Customers must be able to take a gripper, 0.45 kg with its fruit, off a robot arm with a hex key, without touching the arm's own screws. Design the piece that stays on the arm.

Take the arm's face as datum. It is ISO 9409-1-50-4-M6: four M6 threads on a 50 mm circle, a 31.5 mm pilot recess, and a 6 mm dowel hole on the same circle, midway between two threads. M6x12 screws are stocked.

The hand comes up from below on the same axis. It ends in a flat shoulder, 22 mm across flats, with an 11.96 mm spigot standing 14 mm above it. The spigot has a groove 10 mm in diameter and 4.3 mm wide, centred 5 mm above the shoulder. A 3 mm dowel stands 4 mm out of the shoulder, 8.7 mm from the axis, opposite the arm's dowel hole. Keep the shoulder within 20 mm of the arm's face. The hand gets knocked and wiped down wet. Build 100 a year.

Pilot, plate and spigot bore must share one axis, so this is a turned part, in aluminium, anodised against wet wiping.

The plate is 63 mm across and 6 mm thick, which leaves an M6x12 screw 6 mm of thread in the arm. A 31.48 mm pilot, 3 mm high, centres it.

Below hangs a sleeve 26 mm across and 10 mm long, so the hand's shoulder sits 16 mm from the arm's face. Its 12 mm bore gives the spigot 0.04 mm of play. The 7 mm wall has room for two M4 threads, 5 mm above the sleeve's end and 90° apart. Their set screws enter the spigot's groove and push it to one side of the bore, which takes up the play. The groove's shoulder holds the hand if a screw works slightly loose.

A 3.2 mm hole, 5 mm deep, takes the hand's dowel, so it fits only one way round.

The part in OpenSCAD (millimetres):

```openscad
// Arm adapter. The origin is on the axis at the plate's underside, z up toward the arm, whose face lies at z = 6.

$fn = 192;

LEAD_IN = 0.5;
SPIGOT_D = 12;
PIN_D = 3;
PIN_R = 8.7;
PIN_DEPTH = 4;
SLEEVE_D = 26;
SLEEVE_H = 10;
SET_Z = 5;
SET_ANGLES = [0, 90];
SET_D = 4;
SET_L = 8;
// ISO 9409-1-50-4-M6
ADAPTER_D = 63;
ADAPTER_T = 6;
PILOT_D = 31.5;
PILOT_H = 3;
// ISO 9409-1-50-4-M6
ARM_PCD = 50;
ARM_START = 45;
ARM_HOLE = 6.6;
ARM_PIN = 6;
PILOT_PLAY = 0.02;
PIN_PLAY = 0.2;
ARM_PIN_PRESS = 0.02;
eps = 0.01;

// In the adapter's frame: on the sleeve's outside, z outward.
module set_screw_place(angle) {
    rotate([0, 0, angle])
        translate([SLEEVE_D / 2, 0, SET_Z - SLEEVE_H])
            rotate([0, 90, 0])
                children();
}

// Sleeve, plate and pilot around the spigot's bore, with lead-ins on the rims.
module body() {
    bore_r = SPIGOT_D / 2;
    sleeve_r = SLEEVE_D / 2;
    plate_r = ADAPTER_D / 2;
    pilot_r = (PILOT_D - PILOT_PLAY) / 2;
    top = ADAPTER_T + PILOT_H;

    rotate_extrude()
        polygon([
            [bore_r, -SLEEVE_H + LEAD_IN],
            [bore_r + LEAD_IN, -SLEEVE_H],
            [sleeve_r - LEAD_IN, -SLEEVE_H],
            [sleeve_r, -SLEEVE_H + LEAD_IN],
            [sleeve_r, 0],
            [plate_r - LEAD_IN, 0],
            [plate_r, LEAD_IN],
            [plate_r, ADAPTER_T - LEAD_IN],
            [plate_r - LEAD_IN, ADAPTER_T],
            [pilot_r, ADAPTER_T],
            [pilot_r, top - LEAD_IN],
            [pilot_r - LEAD_IN, top],
            [bore_r, top]
        ]);
}

difference() {
    body();

    // Arm screws
    for (i = [0 : 3])
        rotate([0, 0, ARM_START + i * 90])
            translate([ARM_PCD / 2, 0, -eps])
                cylinder(d = ARM_HOLE, h = ADAPTER_T + 2 * eps);

    // Arm pin
    translate([0, ARM_PCD / 2, -eps])
        cylinder(d = ARM_PIN - ARM_PIN_PRESS, h = ADAPTER_T + 2 * eps);

    // Pin beside the spigot
    translate([0, -PIN_R, -SLEEVE_H - eps])
        cylinder(d = PIN_D + PIN_PLAY, h = PIN_DEPTH + 1 + eps);

    // Set screws
    for (angle = SET_ANGLES)
        set_screw_place(angle)
            translate([0, 0, -SET_L])
                cylinder(d = SET_D, h = SET_L + eps);
}
```
